A drone's left and right landing legs splay outward, and this part ties them so that they do not spread. At its height the legs' axes are 388.9 mm apart. Each leg is a 30 mm tube, leaning 9.7 degrees from square to the tie. A plastic clamp on each leg offers a round socket of 16 mm, widening to 16.6 mm at its mouth, which is 36 mm from the leg's axis. An M4 bolt crosses the socket 28 mm from that axis. Landing at twice the take-off weight pulls the tie with about 200 N. Sensor brackets with 16.4 mm eyes may also be clamped near its middle. It is exposed to spray and stones, and 800 a year are needed.

With 200 N to carry, stock tube is enough: 6063-T6, 16 mm in diameter with a 1 mm wall. It fits the sockets and the sensor brackets' eyes as bought.

Less the bolt holes, 38 mm² remains, so the pull gives about 5 MPa. The M4 bolt bears on the two walls with 200 / (2 × 4 × 1) = 25 MPa.

The length is 353.9 mm, which ends the tube 17.5 mm from each leg's axis. The leaning leg comes as near as about 16.6 mm at the tube's rim, so it does not touch, and 18.5 mm of the tube still sits in each socket.

A 4.5 mm cross hole lies 10.5 mm from each end. Both are drilled in one jig, so they line up. The tube is anodised.

CAD program (CadQuery, mm):

```python
"""Brace. It is drawn upright, with its axis on z and the origin midway between the two legs."""

import math
import cadquery as cq

CLEAR = {3: 3.4, 4: 4.5, 5: 5.5, 6: 6.6, 8: 8.4}
TRACK = 486
SPLAY = 10
RAKE = 14.5
KNEE_X = 331
KNEE_R = 75
BRACE_AT = 192
BRACE_D, BRACE_WALL, BRACE_SEAT = 16, 1, 17.5
TEE_BOLT_Z = 28
BOTH = (-1, 1)


def sin(degrees):
    return math.sin(math.radians(degrees))


def cos(degrees):
    return math.cos(math.radians(degrees))


def on_leg(sx, length):
    """The front and rear legs of one side are one bent tube, the hoop. This is a point of its plane, so far up a leg from the knee."""
    return (sx * (KNEE_X + KNEE_R * cos(RAKE) - length * sin(RAKE)), KNEE_R * (1 + sin(RAKE)) + length * cos(RAKE))


BRACE_L = 2 * (TRACK / 2 - on_leg(1, BRACE_AT)[1] * sin(SPLAY) - BRACE_SEAT)


def brace_holes():
    return [(0, s * (BRACE_L / 2 + BRACE_SEAT - TEE_BOLT_Z)) for s in BOTH]


holes = (
    cq.Workplane("XZ")
    .pushPoints(brace_holes())
    .circle(CLEAR[4] / 2)
    .extrude(BRACE_D / 2 + 2, both=True)
)

brace = (
    cq.Workplane("XY")
    .circle(BRACE_D / 2)
    .circle(BRACE_D / 2 - BRACE_WALL)
    .extrude(BRACE_L / 2, both=True)
    .cut(holes)
)

result = brace
```
